This forearm link joins a roll joint to the wrist's pitch joint. The datum is where their axes cross: y along the roll axis toward the tool, z along the pitch axis.
- Roll hub: 65.92 mm across, reaching 22.5 mm into the link from y −164.5. It has six radial M3 threads at 6 mm and six at 17.5 mm from that end, offset by 30°.
- Reducer: flange 74 mm, seated at z 12.5 with its output toward −z; body 54 mm; eight M3 screws on a 64 mm circle and a 3 mm dowel.
- Motor: parallel to the reducer at y −87, 43 mm across, 50 mm long behind its flange. It slides to tighten a belt; four M3 screws, 53 × 34 mm apart.
- Belt and motor must be reachable through lids. A 4.5 mm cable passes inside, over a guard that stands between reducer and motor at z 20.5, on two M3 screws at y −38 and −54.
- Peaks: 35 N m about each axis, 67 N m bending at the hub.
- 40 a year.

At 40 a year I mill the link from one 6061 block, so the hub's bore and the reducer's seat are cut in the same piece and no joint lies between them.

The collar is 72 mm across with a 3 mm wall. 67 N m gives 67,000 / 10,770 = 6 MPa in the plain tube, so countersinks and stiffness matter more than strength. It stands on the hub with a 1 mm ledge.

Reducer and motor share a floor, 8 mm thick at the reducer and 11.5 mm at the motor, enough for their M3 threads. The reducer's bore is 54.08 mm, so body and dowel go in together. Eight screws at 3 kN hold 0.15 × 8 × 3 × 32 = 115 N m by friction.

Above the floor, an open pocket takes the belt. Below it, a box with 2.5 mm side walls surrounds the motor and ends at z −18, where a cap closes it. Inside corners of 5.5 mm let a 10 mm cutter reach the floor. The collar's bore opens into the pocket for the cable.

CAD program (build123d, mm):

```python
"""Link 5."""

import math
from types import SimpleNamespace as Sizes
from build123d import *

PIN_PRESS = 0.02
LEAD = 0.4  # lead-in chamfer
SUNK = 0.3  # a countersunk head lies so far under its face
THREAD = {  # ISO metric: clearance hole, ISO 4762 head and key, ISO 10642 head and key; screws and nuts go in with thread locker
    2: Sizes(pitch=0.4, clear=2.4, head=3.8, key=1.5, cone=4.48, cone_key=1.3),
    2.5: Sizes(pitch=0.45, clear=2.9, head=4.5, key=2),
    3: Sizes(pitch=0.5, clear=3.4, head=5.5, key=2.5, cone=6.72, cone_key=2),
    4: Sizes(pitch=0.7, clear=4.5, head=7, key=3, cone=8.96, cone_key=2.5),
    5: Sizes(pitch=0.8, clear=5.5, head=8.5, key=4),
    8: Sizes(pitch=1.25, clear=9, head=13, key=6),
}
UNIT_14 = Sizes(size=14, ratio=100, torque=10, od=74, flange=7, pcd=64, screws=8, body=54, depth=26, out=19, low=-32.5,
                bore=14, shaft=18, out_d=45, out_pcd=34, out_screws=8, out_m=3, in_d=27, in_pcd=20.5, grams=(483, 142, 74))
UNIT_PLAY = Sizes(body=0.08, output=0.05)  # a unit's seat is so much over its body: the dowel goes in too
UNIT_PIN = Sizes(d=3, long=10, pressed=5)  # clocks a unit's flange, and the link on its output
MOTOR_38_LONG = Sizes(od=38, stack=20, inside=24, bore=17, turns=2.5, torque=0.33, grams=(95, 28))
BRAKE_36 = Sizes(od=36, long=12, bore=8, hub=14, pilot=22, pcd=29, m=2.5, grip=4.5, torque=0.3, grams=(62, 6))
ENCODER_28 = Sizes(od=28, ring=14, bore=8, pcd=22, sunk=3.7, grams=(4, 3))
BELT = Sizes(pitch=3, back=0.8, land=0.38, tooth=((0.35, 1.15), (0.65, 0.94), (0.88, 0.55), (1, 0)))  # HTD 3M
SMALL_MOTOR = Sizes(name="Small", motor=MOTOR_38_LONG, brake=BRAKE_36, encoder=ENCODER_28, od=43, bell=48, bell_pcd=43.5,
                    flange=(61, 45), slots=(53, 34), m=3, screw=10, lead=18.5, notch=(19.5, 21.5))
CAN = Sizes(flange=5, bell=4.2, spigot=2, slide=3, stator_top=-2.5, room=4, back=7, shaft_end=30, shoulder=10, lead=4.5, notch=7)
WALL = 3
BLEND = 4
WAIST = 150  # radius between a head and its arm
BOSS = 3.5  # round the cover screws
FLOOR = 8  # under a pitch unit's flange
PAD = 9  # flank at a tray's screws; this link has no tray
LINK_5 = Sizes(number=5, way=-1, head=45, half=39.5, length=133, corner=8, inner=9, outer=46, edge=5, collar=36, end=164.5, deck=116,
               box=24.5, box_top=58, box_seam=18, box_end=36, box_bevel=6, crown=17, bevel=16, tip=7, rows=((6, 30), (17.5, 0)),
               screws=((0, 40), (40, 0), (34.5, -45), (34.5, -90), (26, -128)),
               name="Wrist", unit=UNIT_14, seat=12.5, can=SMALL_MOTOR, teeth=(36, 30), belt=91, wide=6, face=9.5,
               nook=5.5, room=22, socket=22.5, ledge=1, cap_screw=35, cap_at=(19, 6))  # drive and inside
BOX_CORNER = 2.5  # at the edges of a box's bevels
GUARD = Sizes(gap=1, wall=1.5, inside=27.4, rim=2, kerb={"Shoulder": 9, "Elbow": 6, "Wrist": 5}, apron=4.5, round=4, keel=(14, 45, 7), wing=2,
              rib_gap=2, column=26, foot=4, screws=16, dip=3, ramp=5, ties=40, slot=(3.2, 1.6), neck=2.5)
TRAY = Sizes(thick=1.2, radius=1.2, gap=1.3, ear=12, edge=4, notch=26, clinch=4.2, post=20, play=0.15)
DOWN = (Align.CENTER, Align.CENTER, Align.MAX)
FLIP = Rot(180, 0, 0)
ALONG = Rot(-90, 0, 0)  # lays z along a link's roll axis
ROLL_PLANE = Plane((0, 0, 0), (0, 0, -1), (1, 0, 0))  # for sections about that axis


def section(*corners, plane=Plane.XZ, ease=chamfer):
    """Half section of a round piece, from corners (radius, height); a third number eases that corner."""
    with BuildSketch() as half:
        Polygon(*[corner[:2] for corner in corners], align=None)
        for radius, height, size in (corner for corner in corners if len(corner) == 3):
            ease(half.vertices().sort_by_distance((radius, height, 0))[0], size)
    return plane * half.sketch


def ring(pcd, count, z, start=0, under=False):
    """Places on a bolt circle; under: for screws that come from below."""
    return [Rot(0, 0, start + 360 * k / count) * Pos(pcd / 2, 0, z) * (FLIP if under else Pos()) for k in range(count)]


def radial(radius, z, start):
    """Six places round a cylinder, looking outward."""
    return [Rot(0, 0, start + 60 * k) * Pos(radius, 0, z) * Rot(0, 90, 0) for k in range(6)]


def corners(across, along, z, y=0):
    return [Pos(i * across / 2, y + j * along / 2, z) for i in (1, -1) for j in (1, -1)]


def holes(places, d, depth):
    with Locations(*places):
        Cylinder(d / 2, depth, align=DOWN, mode=Mode.SUBTRACT)


def pin_seats(places, pin, through=None):
    """Reamed holes that dowels are pressed into: blind, or through a wall so thick."""
    holes(places, pin.d - PIN_PRESS, through or pin.pressed + 0.5)


def counterbores(places, m, depth, sunk):
    holes(places, THREAD[m].clear, depth)
    holes(places, THREAD[m].head + 0.5, sunk)


def countersinks(places, m, depth):
    mouth, hole = THREAD[m].cone / 2 + SUNK, THREAD[m].clear / 2
    with BuildPart() as cutter:
        revolve(section((0, -depth), (hole, -depth), (hole, hole - mouth), (mouth + 0.1, 0.1), (0, 0.1)), Axis.Z)
    with Locations(*places):
        add(cutter.part, mode=Mode.SUBTRACT)


def outline(s, inset=0, length=None, corner=None):
    """A side arm seen from its cover: round head, waist and straight flanks."""
    head, half, waist = s.head - inset, s.half - inset, WAIST + inset
    length = s.way * (s.length - inset if length is None else length)
    corner = s.corner if corner is None else corner
    run = s.way * math.sqrt((head + waist) ** 2 - (half + waist) ** 2)
    x, y = (half + waist) * head / (head + waist), run * head / (head + waist)
    with BuildSketch() as arm:
        with BuildLine():
            ThreePointArc((-x, y), (0, -s.way * head), (x, y))
            for side in (1, -1):
                RadiusArc((side * x, y), (side * half, run), side * s.way * waist)
            Polyline((half, run), (half, length), (-half, length), (-half, run))
        make_face()
        if corner:
            fillet(arm.vertices().filter_by_position(Axis.Y, length - 0.1, length + 0.1), corner)
    return arm.sketch


def level(z, sketch):
    return Plane.XY.offset(z) * sketch


def hollow_edges(part):
    """Edges at which two faces meet in an inside corner."""
    beside = {}
    for face in part.faces():
        for edge in face.edges():
            beside.setdefault(edge, []).append(face)
    found = []
    for edge, faces in beside.items():
        if len(faces) == 2:
            a, b = (face.normal_at(edge @ 0.5) for face in faces)
            if a.dot(b) < 0.9995 and part.is_inside(edge @ 0.5 + (a - b).normalized() * 0.05):
                found.append(edge)
    return found


def unit_bore(u):
    """Diameter of the seat for a unit's body."""
    return round(u.body + UNIT_PLAY.body, 2)


def unit_flange(u, z):
    return ring(u.pcd, u.screws, z)


def flange_pin(u, z):
    return ring(u.pcd, 1, z, 90 + 180 / u.screws)


def pitch_radius(teeth):
    return teeth * BELT.pitch / math.tau


def belt_stage(s):
    """Pitch radii, distance of the axes, and slant and length of the straight runs."""
    first, second = map(pitch_radius, s.teeth)
    slant = 0
    for _ in range(20):
        run = (s.belt * BELT.pitch - first * (math.pi + 2 * slant) - second * (math.pi - 2 * slant)) / 2
        slant = math.atan((first - second) / run)
    return Sizes(first=first, second=second, slant=slant, run=run, apart=run / math.cos(slant))


def collar_rows(s, radius, end):
    """Radial screws of a collar whose end lies at this height."""
    return [place for height, start in s.rows for place in radial(radius, end + height, start)]


def cover_screws(s, z):
    return [Pos(side * x, y, z) for x, y in s.screws for side in ((1, -1) if x else (1,))]


def cap_screws(s, z):
    return [Pos(side * s.cap_at[0], -s.box_top - s.cap_at[1], z) for side in (1, -1)]


def cap_screw_seat(s):
    return s.cap_screw - s.box_seam - 3.6


def motor_screws(s, z):
    return corners(*s.can.slots, z, -belt_stage(s).apart)


def unit_seat(s):
    return Pos(0, 0, s.seat) * FLIP


def guard_middle(s):
    """y of the guard's column: inside the belt, midway between reducer and motor."""
    return -round((s.unit.body / 2 + belt_stage(s).apart - s.can.flange[1] / 2) / 2)


def guard_screws(s, z):
    return [Pos(0, guard_middle(s) + side * GUARD.screws / 2, z) for side in (1, -1)]


def pocket(s, length=None, island=0):
    """What a cutter of the link's inside radius clears between walls, screw bosses and pads."""
    with BuildSketch() as room:
        add(outline(s, WALL + s.nook, length and length - s.nook, 0))
        with Locations(*cover_screws(s, 0)):
            Circle(BOSS + s.nook, mode=Mode.SUBTRACT)
        if s.way > 0:
            with Locations((s.half, s.flank[0]), (-s.half, s.flank[0])):
                RectangleRounded(2 * (PAD + s.nook), TRAY.ear + 4 + 2 * s.nook, s.nook + 1, mode=Mode.SUBTRACT)
        if island:
            Circle(island + s.nook, mode=Mode.SUBTRACT)
        offset(amount=s.nook)
    return room.sketch


def box_outline(s, low):
    with BuildSketch() as box:
        Polygon((-s.box, low), (s.box, low), (s.box, -s.box_top), (-s.box, -s.box_top), align=None)
        chamfer(box.vertices().sort_by(Axis.Y)[-2:], s.box_bevel)
        fillet(box.vertices().sort_by(Axis.Y)[-4:], BOX_CORNER)
    return box.sketch


def motor_room(s):
    """Inside of box and cap: round toward the head, with corners for the leads toward the collar."""
    low, centre = WALL - s.deck, -s.box_top - s.box
    with BuildSketch() as room:
        with BuildLine():
            Polyline((-s.room, centre), (-s.room, low), (s.room, low), (s.room, centre))
            ThreePointArc((s.room, centre), (0, centre + s.room), (-s.room, centre))
        make_face()
        fillet(room.vertices().sort_by(Axis.Y)[:2], s.nook)
    return room.sketch


s = LINK_5

u, floor, bore = s.unit, s.seat + FLOOR, s.collar - WALL
with BuildPart() as link:
    extrude(level(s.inner, outline(s)), amount=s.outer - s.inner, dir=(0, 0, 1))
    fillet(link.faces().sort_by(Axis.Z)[0].edges(), s.edge)
    revolve(section((0, -s.end), (s.collar, -s.end), (s.collar, -s.deck, 2), (0, -s.deck), plane=ROLL_PLANE, ease=fillet), Axis.Y)
    fillet(hollow_edges(link.part), BLEND)
    extrude(level(-s.box_seam, box_outline(s, -s.deck - 5)), amount=s.box_seam + floor, dir=(0, 0, 1))
    fillet([edge for edge in hollow_edges(link.part) if edge.center().Z > 0.1 - s.box_seam], BLEND)
    # inside; where the collar's bore meets the pocket, the cables pass
    extrude(level(floor, pocket(s)), amount=s.outer, dir=(0, 0, 1), mode=Mode.SUBTRACT)
    extrude(level(floor, motor_room(s)), amount=floor + s.box_seam, dir=(0, 0, -1), mode=Mode.SUBTRACT)
    revolve(section((0, -s.end), (bore + 0.6, -s.end), (bore, 0.6 - s.end), (bore, s.socket - s.end), (bore - s.ledge, s.socket - s.end),
                    (bore - s.ledge, -s.deck - WALL), (0, -s.deck - WALL), plane=ROLL_PLANE), Axis.Y, mode=Mode.SUBTRACT)
    revolve(section((0, s.inner), (u.od / 2 + 0.25, s.inner), (u.od / 2 + 0.25, s.seat), (unit_bore(u) / 2 + LEAD, s.seat),
                    (unit_bore(u) / 2, s.seat + LEAD), (unit_bore(u) / 2, floor), (0, floor)), Axis.Z, mode=Mode.SUBTRACT)
    holes(unit_flange(u, floor), 3, FLOOR)
    holes(motor_screws(s, floor), s.can.m, s.can.screw - CAN.flange + 0.3)
    pin_seats([unit_seat(s) * place for place in flange_pin(u, 0)], UNIT_PIN, FLOOR)
    holes(guard_screws(s, floor), 3, 5)
    counterbores(cap_screws(s, floor), 3, floor + s.box_seam, floor - cap_screw_seat(s))
    holes(cover_screws(s, s.outer), 3, 7)
    countersinks([ALONG * place for place in collar_rows(s, s.collar, -s.end)], 3, WALL + 0.5)

result = link.part
```
